Between a mower's height knob and the drum that lifts its cutter, a stem must turn the drum when the knob is pushed down 4 mm, and lock it in steps of 22.5 degrees when released. From the drum's top upward, the drum has a 12.3 mm hexagon socket, 20 mm deep and open below, where it has narrowed to 11.9 mm, with one corner cut off; a spring 19 mm outside and 16.2 mm inside fills the first 20 mm and pushes up with 15 N. The lid has sixteen teeth from 23.2 to 26 mm, between 11 and 20 mm radius, then a 15.5 mm hole and a 15 mm lip seal from 29 to 36 mm, and the knob's matching hexagon runs from 48 to 64 mm, 12.4 mm across at its foot and 12.1 mm at its top, held by a 4.2 mm screw. Turning takes 0.8 N m, a hand may wrench the locked knob with 3 N m, and 20,000 are needed yearly.

Sixteen steps to a turn match the lid, so the stem carries sixteen teeth of its own on a disc of 17 mm radius. They stand from 23 to 26 mm and mesh by 2.8 mm; a 4 mm push frees them with 1.2 mm to spare. Their flanks lean only 3 degrees, so torque can't drive them apart. A wrench of 3 N m is 3 / 0.014 / 16 = 13 N on each tooth.

The spring bears under the same disc. Above it the shaft is round, about 15 mm across, for the lip seal. Each end is a 12 mm hexagon with one corner cut off, so the pointer always agrees with the drum. The lower one narrows to 11.6 mm at its end, so it slides in its tapered socket, and its shoulder stays 1 mm clear of the drum when pushed.

I mould it in glass-filled PA6 for the teeth. An 8.8 mm bore from below leaves the round shaft a wall of 3.2 to 3.6 mm. The walls aren't even: the lower hexagon has only 1.4 mm at its end, where 0.8 N m still makes just 4 MPa, and the top has 4 to 5 mm round the hole in which the knob's screw cuts its thread.

CAD program (CadQuery, mm):

```python
"""Knob stem. Heights are the mower's: the drum's top is at z = 206."""

import math
import cadquery as cq

WALL = 3.0
FINE = 0.6  # draft of ribs, bores and tall walls
WALL_ROUND = WALL / 2
PILOT = 3.3


def tan(angle):
    return math.tan(math.radians(angle))


def polar(r, angle):
    return r * math.cos(math.radians(angle)), r * math.sin(math.radians(angle))


def hexagon(flats):
    return [polar(flats / math.sqrt(3), 60 * k) for k in range(6)]


def keyed_hexagon(flats):
    """A hexagon with one corner cut off, so that it fits in one way only."""
    x = flats / 2 + 0.1
    y = (flats / math.sqrt(3) - x) * math.sqrt(3)
    return [(x, y), *hexagon(flats)[1:], (x, -y)]


def prism(corners, start, end, draft):
    """The outline at start, drawn to end; it narrows on the way by the draft."""
    return cq.Workplane("XY", origin=(0, 0, start)).polyline(corners).close().extrude(end - start, taper=draft)


def post(d, start, end, draft):
    """A round post of diameter d at start, which narrows toward end by the draft."""
    return cq.Workplane("XY", origin=(0, 0, start)).circle(d / 2).extrude(end - start, taper=draft)


def pilot(d, mouth, floor):
    """The cored hole for a thread-forming screw; d is its mean diameter."""
    return post(d + abs(floor - mouth) * tan(FINE), mouth, floor, FINE)


def ring_edge(r, z):
    """Selects the round edges within radius r at height z."""
    return cq.selectors.BoxSelector((-r, -r, z - 0.1), (r, r, z + 0.1), boundingbox=True)


KNOB_PUSH = 4
STEM_HEX, KNOB_STEM_Z, DOG_TEETH, DOG_Z = 12, (192, 270), 16, (229, 232)


def make_knob_stem():
    (low, top), (dog, roof), shoulder = KNOB_STEM_Z, DOG_Z, DRUM_TOP + KNOB_PUSH + 1
    body = (
        cq.Workplane("XZ")
        .polyline([(0, shoulder), (7.4, shoulder), (7.6, dog - 3), (17, dog - 3), (17, dog), (7.6, dog), (7.35, 254), (0, 254)])
        .close()
        .revolve(360, (0, 0, 0), (0, 1, 0))
    )
    body = body.edges(ring_edge(8, dog - 3)).fillet(0.5)
    body = body.edges(ring_edge(8, dog)).fillet(WALL_ROUND)
    teeth = (
        cq.Workplane("XY", origin=(0, 0, dog))
        .polarArray(14, 0, 360, DOG_TEETH)
        .rect(5.5, 2.2)
        .extrude(roof - dog, taper=3)
    )
    return (
        body.union(prism(keyed_hexagon(STEM_HEX), shoulder, low, FINE))
        .union(prism(keyed_hexagon(STEM_HEX), 254, top, FINE))
        .union(teeth)
        .cut(post(8.8, low, 252, FINE))
        .cut(pilot(PILOT, top, 255))
    )


DRUM_TOP = 206

result = make_knob_stem()
```
